Pupils change a car's gearing by moving a round belt between steps. This is the driven pulley. Datum: outer face of the shaft bearing, z away from it.

- Shaft: 4 mm, ending at z 12.2, with a flat 1.5 mm from the axis from z 7.7 onward.
- Bearing: inner ring 5.3 mm outside; its housing, 13.2 mm across, ends at z 0. The pulley must hold the inner ring against the shaft's shoulder.
- Belt: 1.5 mm round polyurethane, 98 mm long, stretched to about 104.
- Driving pulley, 23.9 mm away: 15, 18 and 21 mm at the belt's centre, in planes z 1.8, 4.4 and 7.0.
- Ratios wanted: 1.4, 1 and 0.71, with the same belt.
- Torque: up to 42 mN m; belt pull 5 N.
- Floor: 11.5 mm below the axis, with an opening 15 mm wide from z −0.7 to 4.3, through which the belt can be shifted.
- 20 a year.

One belt must suit all three ratios, so the steps mirror the driving pulley: 21, 18 and 15 mm at the belt's centre, with the largest next to the bearing. The sums of the diameters are equal, and the belt's path changes by only about 0.4 mm.

Each step is 2.6 mm wide, with a 2 mm round-bottomed groove. The rims stand just 0.5 mm above the belt's centre line, low enough for a finger to roll the belt over. The largest rim is 22 mm across and stands over the floor's opening, so the belt can pass under it.

The pulley is turned from 6061-T6, true to its bore and strong enough for a thread. A 10 mm hub gives an M2.5 set screw 3 mm of metal, and the screw bears on the shaft's flat.

A nose, 5.3 mm across and 0.5 mm long, presses the bearing's inner ring alone and keeps the large step off the housing.

The part in CadQuery (millimetres):

```python
"""Counter pulley. Here z = 0 is the hub's outer end, and z runs toward the bearing, whose outer face is at z 12.3. The nose holds the bearing's inner ring against the shaft's shoulder."""

import cadquery as cq

BELT_D, STEP_D, STEP_W, STEP_RIM, PULLEY_HUB_D, PULLEY_HUB_L = 1.5, (15, 18, 21), 2.6, 0.5, 10, 4
PULLEY_L = PULLEY_HUB_L + 3 * STEP_W
PULLEY_PLAY = 0.03
SET_SCREW = (2.5, 3)
PULLEY_NOSE = (5.3, 0.5)
BELT_GROOVE = 2
SHAFT_D = 4

bore_d = SHAFT_D + PULLEY_PLAY
nose = PULLEY_NOSE[1]

part = cq.Workplane("XY").circle(PULLEY_HUB_D / 2).extrude(PULLEY_HUB_L).faces("<Z").edges().chamfer(0.3)

for k, d in enumerate(STEP_D):
    middle = PULLEY_HUB_L + (k + 0.5) * STEP_W
    step = cq.Workplane("XY", origin=(0, 0, middle - STEP_W / 2)).circle(d / 2 + STEP_RIM).extrude(STEP_W)
    inner = (d - BELT_D) / 2
    outer = d / 2 + 2 + BELT_GROOVE / 2
    groove = (
        cq.Workplane("XZ")
        .moveTo((inner + outer) / 2, middle)
        .slot2D(outer - inner, BELT_GROOVE)
        .revolve(360, (0, 0, 0), (0, 1, 0))
    )
    part = part.union(step.cut(groove))

part = part.union(cq.Workplane("XY").circle(PULLEY_NOSE[0] / 2).extrude(PULLEY_L + nose))
part = part.cut(cq.Workplane("XY").circle(bore_d / 2).extrude(PULLEY_L + nose))
part = part.cut(
    cq.Workplane("YZ", origin=(0, 0, PULLEY_HUB_L / 2)).circle(SET_SCREW[0] / 2).extrude(PULLEY_HUB_D)
)

result = part
```
